This is the top cover of a pool robot, with its carrying handle. x is from the centre plane, y forward, z up from the pool floor.

It drops into a recess in the shell, x ±129, front edge y 103, onto a ledge 2.7 mm below the shell's surface. Its rear edge meets the filter lid at y -30. Screws of 3.5 mm come up through the shell at (±118, -14, 203), (±118, 28, 208) and (±70, 85, 211).

Openings: pump outlet, 64 mm, at (0, 8); charging socket, 20 mm, at (-101, 64), seat z 223.5; button, 22 mm, at (101, 64), seat z 227.

The lid's latch hook, 12 mm wide, catches at y -28.7, z 181; its pivot is at y -48.5, z 195. The lid pushes up with 10 N. Behind y -30 the lid's top lies open to the pool: it has a finger pocket under the latch, x ±53.5, whose 2.5 mm floor has its top at z 174, and shallower grooves beside it. Unfiltered water from there must not reach the pump room below this cover; filtered water comes to the pump from behind, below the pocket.

A hand or a 30 mm pole hook lifts 120 N at y 84, over a shell channel with its floor at z 194. Sun and chlorine; 20,000 a year.

Sunlight and a visible face call for ASA, moulded as a 2.5 mm skin that opens upward and downward without slides.

The handle is part of that skin. A ridge rises toward the front, and a trough behind it lets the hand in under a lip at z 228, 34 mm above the channel's floor. A solid grip would sink and cool slowly, so it is hollow, with a 1.6 mm rib along it. Small walls at x ±58.5 close the hollow, or the pump would draw unfiltered water through it.

Six 7 mm bosses take the screws from below, so none show. The front pair stands beside the handle, carries about 60 N each, and has pilot holes about 5 mm deeper than the others, which core the taller bosses under the ridge.

A wall at y -28.7 hangs down, in the middle to z 171.5, and is there to shut the pump room off from the lid's pocket and grooves. A notch in it forms the catch. The catch's face points at the latch's pivot, so pulling on the lid can't turn the hook out.

As drawn, the wall doesn't keep all unfiltered water out. Under the hook the notch stays open from the pocket's floor at z 174 to about z 177.5, 13 x 3.5 = some 45 mm², and the rest of the wall stands 0.4 mm off the lid. Two things must change. A small cap, glued over the notch on the pump side, must close it in front, at the sides and below, with its floor filling the notch up to z 174; there are 2.6 mm between wall and pump duct, of which the hook takes 0.8, so the cap's front can be 1 mm thick. And the wall must reach 2 mm lower, so that a thin soft lip under the lid's front edge can bear on it.

CAD program (CadQuery, mm):

```python
"""Deck."""

import math
import cadquery as cq

WALL = 2.5
DRAFT = 0.75  # degrees, on hidden walls
PROFILE = [(-170, 70), (-169.7, 88), (-168.3, 104), (-162.5, 121), (-151, 139.5), (-135, 157), (-115, 173.7), (-96, 186.3), (-72, 198.3),
           (-52, 206.2), (-30, 212.8), (-4, 218), (25, 221.3), (54, 222.7), (82, 222.6), (125, 220), (190, 212)]
OPENING_X = 129
SEAM_Y = -30
DECK_FRONT, DECK_CORNER = 103, (112, 93)
BULKHEAD_X = 116
RIDGE_ROWS = [(-36, 83, 0.1, 0), (-6, 81, 3.6, 0), (26, 78, 7.3, 1), (52, 77, 10.2, 2.5), (72, 76, 11.8, 4), (84, 76, 10.2, 4), (96, 76, 3, 2.5), (108, 76, 0.1, 0)]  # y, half width, height, crown
TROUGH_ROWS = [(-34, 60, 206, 1.95), (-12, 56.5, 208.6, 1.4), (10, 53.5, 209.2, 0.9), (32, 51, 205.5, 0.55), (54, 48.5, 198, 0.38), (76, 47, 195, 0.32)]  # y, half width, floor, spread of the walls
HANDLE_Y = 72
TUNNEL_Y = 62
HANDLE_LIP_Z = 228
HANDLE_BLEND = 2
TROUGH_BLEND = 4
DECK_SCREWS = [(s * x, y, z) for s in (1, -1) for x, y, z in ((118, -14, 203), (118, 28, 208), (70, 85, 211))]
CONTROL_X, CONTROL_Y, SOCKET_SEAT_Z, BUTTON_SEAT_Z, SOCKET_D, BUTTON_D, BEZEL = 101, 64, 223.5, 227, 20, 22, 2.2
POCKET_HALF = 53.5
POCKET_Z = 174
LATCH_Y = -48.5
LATCH_Z = 195
CATCH_Y = -28.7
CATCH_Z = 181
CATCH_HALF = 6
PUMP_Y = 8
GRILLE_D = 64
PILOT = 2.8


def tan(degrees):
    return math.tan(math.radians(degrees))


def row_at(rows, value):
    """The row of a table for a value of its first column."""
    a, b = next(((a, b) for a, b in zip(rows, rows[1:]) if value <= b[0]), rows[-2:])
    return [u + (v - u) * (value - a[0]) / (b[0] - a[0]) for u, v in zip(a[1:], b[1:])]


def outline(points, plane):
    """A closed outline on a plane. A third number blends that corner over this length."""
    spots = [plane.toWorldCoords((p[0], p[1], 0)) for p in points]
    ends = []
    for k, (p, spot) in enumerate(zip(points, spots)):
        blend = p[2] if len(p) > 2 else 0
        ends.append([spot + (n - spot).normalized() * min(blend, 0.45 * (n - spot).Length) for n in (spots[k - 1], spots[(k + 1) % len(spots)])])
    edges = []
    for k, (a, b) in enumerate(ends):
        if (a - b).Length > 1e-6:
            edges.append(cq.Edge.makeBezier([a, spots[k], b]))
        edges.append(cq.Edge.makeLine(b, ends[(k + 1) % len(ends)][0]))
    return cq.Wire.assembleEdges(edges)


def mirrored(points):
    """The right half of an outline, followed by its left half."""
    return [*points, *((-p[0], *p[1:]) for p in reversed(points) if p[0])]


def upright(points, y):
    """A symmetric outline (x, z) across the body at y."""
    return outline(mirrored(points), cq.Plane.named("XZ", (0, y, 0)))


def loft(sections, ruled=False):
    return cq.Workplane(obj=cq.Solid.makeLoft(sections, ruled))


def pad(at, length, width, depth, draft=DRAFT):
    """A drafted block or pocket that narrows upwards from its root."""
    lean = depth * tan(draft)
    return (
        cq.Workplane("XY", origin=at)
        .rect(length, width)
        .workplane(offset=depth)
        .rect(length - 2 * lean, width - 2 * lean)
        .loft(ruled=True)
    )


def boss(at, d, depth, draft):
    """A drafted round boss or pocket that narrows upwards from its root."""
    return cq.Workplane(obj=cq.Solid.makeCone(d / 2, d / 2 - depth * tan(draft), depth, cq.Vector(*at), cq.Vector(0, 0, 1)))


def pilot(at, depth, d=PILOT):
    """A cored hole for a thread-forming screw."""
    return boss(at, d + 0.1, depth, 0.55)


def above(plane, size=400):
    return cq.Workplane(plane).rect(2 * size, 2 * size).extrude(size)


def profile(w):
    curve = cq.Edge.makeSpline([cq.Vector(0, y, z) for y, z in PROFILE])
    x = cq.Vector(1, 0, 0)
    return cq.Edge.makeSpline([curve.positionAt(k / 32) - x.cross(curve.tangentAt(k / 32)) * w for k in range(33)])


def profile_heights(w):
    curve = profile(w)
    return [(p.y, p.z) for p in (curve.positionAt(k / 200) for k in range(40, 201))]


def deck_plan(gap, rear):
    """The deck's outline from above, as a tall prism."""
    x, (cx, cy), front = OPENING_X - gap, DECK_CORNER, DECK_FRONT - gap
    return (
        cq.Workplane("XY", origin=(0, 0, 65))
        .moveTo(x, rear)
        .lineTo(x, cy - 17)
        .bezier([(x, cy - gap - 3.6), (cx, cy - gap)], includeCurrent=True)
        .threePointArc((0, front), (-cx, cy - gap))
        .bezier([(-x, cy - gap - 3.6), (-x, cy - 17)], includeCurrent=True)
        .lineTo(-x, rear)
        .close()
        .extrude(200)
    )


def ridge(w):
    """The deck's top: flat shoulders, and a ridge that rises to the handle."""
    heights = profile_heights(w)
    sections = []
    for y in range(-36, 109, 12):
        half, height, crown = row_at(RIDGE_ROWS, y)
        fall = (row_at(RIDGE_ROWS, y + 6)[1] - row_at(RIDGE_ROWS, y - 6)[1]) / 12
        edge, shift = row_at(heights, y)[0], w * height / 36
        top = edge + height - w * (math.hypot(1, fall) - 1) * min(height, 1)
        sections.append(upright([(140, 170), (140, edge), (93 - shift, edge, 7), (half - shift, top, 3), (0, top + crown * 1.4, 33)], y))
    return loft(sections)


def trough(w):
    """The recess between the ridges, which runs down into the tunnel."""
    heights = profile_heights(0)
    sections = []
    for y, half, floor, spread in TROUGH_ROWS:
        half, rise = half + w * (math.hypot(1, spread) - spread), row_at(heights, y)[0] + 16 - floor + 8 * (y > 20)
        sections.append(upright([(half, floor - w, 1.5 + (y + 34) / 44), (half + rise * spread, floor + rise - w)], y))
    end = HANDLE_Y + 1.05 * w
    side = (
        cq.Workplane("YZ", origin=(-200, 0, 0))
        .polyline([(-40, 180), (end - 9, 180), (end + 2, 250), (-40, 250)])
        .close()
        .extrude(400)
    )
    return loft(sections).intersect(side)


def mound(w):
    """The plateau round the outlet."""
    def plan(z, spread):
        side, front = spread - 1.3 * w, 0.36 * spread - 1.1 * w
        return outline(mirrored([(57 + side, -50), (43 + side, 30 + 0.3 * front, 3), (0, 49 + front, 17)]), cq.Plane.named("XY", (0, 0, z)))
    crown = (
        cq.Workplane("YZ", origin=(-80, 0, 0))
        .moveTo(-45, 206.2 - w)
        .threePointArc((PUMP_Y, 219 - w), (70, 226 - w))
        .lineTo(70, 180)
        .lineTo(-45, 180)
        .close()
        .extrude(160)
    )
    return loft([plan(192 - w, 25), plan(228, -2.5)], True).intersect(crown)


def at_handle(edge):
    middle = edge.positionAt(0.5)
    return abs(middle.y - HANDLE_Y) < 8 and abs(middle.x) < 66


def deck_body(w):
    body = ridge(w).cut(trough(w))
    if not w:
        # blends in the trough's front corners and along the handle's grip
        body = body.edges().filter(lambda e: at_handle(e) and abs((e.positionAt(1) - e.positionAt(0)).z) > 15).fillet(TROUGH_BLEND)
        body = body.edges().filter(at_handle).sort(lambda e: e.positionAt(0.5).z)[-1].fillet(HANDLE_BLEND)
    body = body.union(mound(w))
    # seats of the charging socket and the button
    for x, seat in ((-CONTROL_X, SOCKET_SEAT_Z), (CONTROL_X, BUTTON_SEAT_Z)):
        body = body.cut(boss((x, CONTROL_Y, seat - w), 29 + 2 * w, 20, -10))
        body = body.union(boss((x, CONTROL_Y, 214), 34 - 2 * w, seat - w - 214, 3))
    return body


def under_handle():
    """What the deck leaves open under its handle."""
    return loft([upright([(66, 180), (66, 220.2), (55, 220.2), (52, HANDLE_LIP_Z, 4)], y) for y in (TUNNEL_Y - 0.3, HANDLE_Y + 9)], True)


def catch_face():
    """Where hook and catch bear. It faces the latch's pivot, so that a pull on the lid can't open it."""
    return cq.Plane(origin=(0, CATCH_Y, CATCH_Z), xDir=(1, 0, 0), normal=(0, LATCH_Y - CATCH_Y, LATCH_Z - CATCH_Z))


def bulkhead():
    """It shuts the lid's finger pocket and grooves off from the pump. The top of its notch is the latch's catch"""
    low = POCKET_Z - WALL
    face = (
        cq.Workplane("XZ", origin=(0, -40, 0))
        .polyline(mirrored([(POCKET_HALF + 3.5, low - 1), (POCKET_HALF + 4.2, 197), (76, 203), (BULKHEAD_X, 210.2), (BULKHEAD_X, 220)]))
        .close()
        .extrude(-20)
    )
    wall = pad((0, CATCH_Y, low), 2 * BULKHEAD_X + 4, 1.7, 44, -0.6).intersect(face)
    catch = above(cq.Plane.named("XY", (0, 0, CATCH_Z - 0.6))).intersect(above(catch_face()))
    notch = pad((0, CATCH_Y, low - 1), 2 * CATCH_HALF + 1.2, 10, 15).cut(catch)
    return wall.cut(notch)


deck = (
    deck_body(0)
    .cut(deck_body(WALL))
    .cut(cq.Workplane("XY", origin=(0, 0, 185)).rect(800, 800).extrude(-400))
    .cut(under_handle())
)

# screw bosses and the handle's rib
middle = deck_body(WALL / 2)
hidden = pad((0, 86, 225.5), 110, 1.6, 16, -0.6)
for screw in DECK_SCREWS:
    hidden = hidden.union(boss(screw, 7, 30, -0.6))
deck = deck.union(hidden.intersect(middle))
deck = deck.union(bulkhead().cut(above(cq.Plane.named("XY", (0, 0, 200))).cut(middle)))

# bulkheads shut the hollow handle, so that the pump draws no water through it
ends = pad((58.5, 85, 220.4), 1.5, 32, 22, -0.6).union(pad((-58.5, 85, 220.4), 1.5, 32, 22, -0.6))
deck = deck.union(ends.intersect(deck_body(WALL / 3)))
deck = deck.intersect(deck_plan(0.3, SEAM_Y))

# the bezel round the button
button = cq.Plane.named("XZ", (CONTROL_X, CONTROL_Y, BUTTON_SEAT_Z))
bezel = (
    cq.Workplane(button)
    .add(outline([(14, -1), (16.3, -1), (16.2, BEZEL, 1), (14.1, BEZEL, 0.8)], button))
    .toPending()
    .revolve(360, (0, 0, 0), (0, 1, 0))
)
deck = deck.union(bezel)

inner_heights = profile_heights(WALL)
for x, y, z in DECK_SCREWS:
    deck = deck.cut(pilot((x, y, z), row_at(inner_heights, y)[0] - z + 7 * (abs(x) < 80)))
deck = deck.cut(boss((0, PUMP_Y, 200), GRILLE_D + 0.5, 30, -0.6))
for x, d in ((-CONTROL_X, SOCKET_D), (CONTROL_X, BUTTON_D)):
    deck = deck.cut(cq.Workplane("XY", origin=(x, CONTROL_Y, 205)).circle((d + 0.3) / 2).extrude(30))

result = deck
```
